Oil is filled, measured and drained through an upright part beside a diffusion pump's boiler. It shares the boiler's oil level and its vacuum. Heights are from the pump's base, radii from its axis.

- The part's own axis stands at radius 68 mm.
- A cross tube from the boiler, 12 mm outside and 5 mm bore, ends at radius 61 mm, height 29.5 mm. Oil stands at about 43 mm.
- A plug closes each end, seating at heights 73.5 and 7 mm. Its head is 14.6 mm across and its pilot 7.9 mm, with a 7.5 × 2 mm O-ring stretched on the pilot. Metal must stop the head.
- Caps with M16 × 1 threads hold the plugs.
- A shield's brim reaches radius 59.5 mm at height 61 mm and slopes inwards above that.
- Silicone oil, up to 250 °C at the boiler.
- One per pump; 400 pumps a year.

Both ends need a thread and a seal face square to the bore, so the part is turned from 304L bar, which also welds cleanly to the cross tube.

The 8 mm bore takes the plugs' pilots. At each end a recess, 13 mm across and 1.5 mm deep, holds the O-ring. Stretched on its pilot the cord is about 1.96 mm thick, so it is squeezed 23% when the plug's head meets the rim.

Each M16 × 1 thread is 7 mm long and runs out into a 14.5 mm neck. The 20 mm barrel between them gives depth for the cross tube's socket, 12.25 mm across and 3 mm deep, with a 5 mm passage beyond it.

The barrel ends at height 57 mm and tapers to the neck by 62 mm. That clears the shield's brim by about 0.7 mm radially. A full barrel there would reach radius 58 mm and strike it.

The model, in OpenSCAD:

```openscad
// Filler tube.

$fn = 96;

WELD_PLAY = 0.25;  // across welded fits in raw tube, sheet and drilled holes
FILL_D = 20;
FILL_ENDS = [7, 73.5];
FILL_BARREL = [20, 57];
FILL_TAPER = [2, 5];
FILL_BORE = 8;
FILL_THREAD = 16;
FILL_THREAD_L = 7;
FILL_CHAMFER = 0.6;
FILL_NECK = 14.5;
SEAL_SEAT_D = 13;
SEAL_SEAT_DEEP = 1.5;
CROSS_Z = 29.5;
CROSS_D = 12;
CROSS_BORE = 5;
CROSS_SOCKET = 3;
DRILL_POINT = 118;
eps = 0.01;

function drill_tip(d) = d / 2 / tan(DRILL_POINT / 2);

function reversed(points) = [for (i = [len(points) - 1 : -1 : 0]) points[i]];

// Half section of one end, from the bore out to the barrel; way points into the tube
function end(k, way) =
    let (z = FILL_ENDS[k], neck = FILL_NECK / 2)
    [
        [FILL_BORE / 2, z + way * SEAL_SEAT_DEEP],
        [SEAL_SEAT_D / 2, z + way * SEAL_SEAT_DEEP],
        [SEAL_SEAT_D / 2, z],
        [FILL_THREAD / 2 - FILL_CHAMFER, z],
        [FILL_THREAD / 2, z + way * FILL_CHAMFER],
        [FILL_THREAD / 2, z + way * FILL_THREAD_L],
        [neck, z + way * FILL_THREAD_L],
        [neck, FILL_BARREL[k] - way * FILL_TAPER[k]],
        [FILL_D / 2, FILL_BARREL[k]]
    ];

module tube() {
    rotate_extrude()
        polygon(concat(end(0, 1), reversed(end(1, -1))));
}

// Socket and bore for the cross tube, drilled down from z = 0
module cross_hole() {
    socket = (CROSS_D + WELD_PLAY) / 2;
    bore = CROSS_BORE / 2;
    rotate_extrude()
        polygon([
            [0, eps],
            [socket, eps],
            [socket, -CROSS_SOCKET],
            [bore, -CROSS_SOCKET - drill_tip(2 * (socket - bore))],
            [bore, -FILL_D / 2],
            [0, -FILL_D / 2]
        ]);
}

difference() {
    tube();
    translate([-FILL_D / 2, 0, CROSS_Z])
        rotate([0, -90, 0])
            cross_hole();
}
```
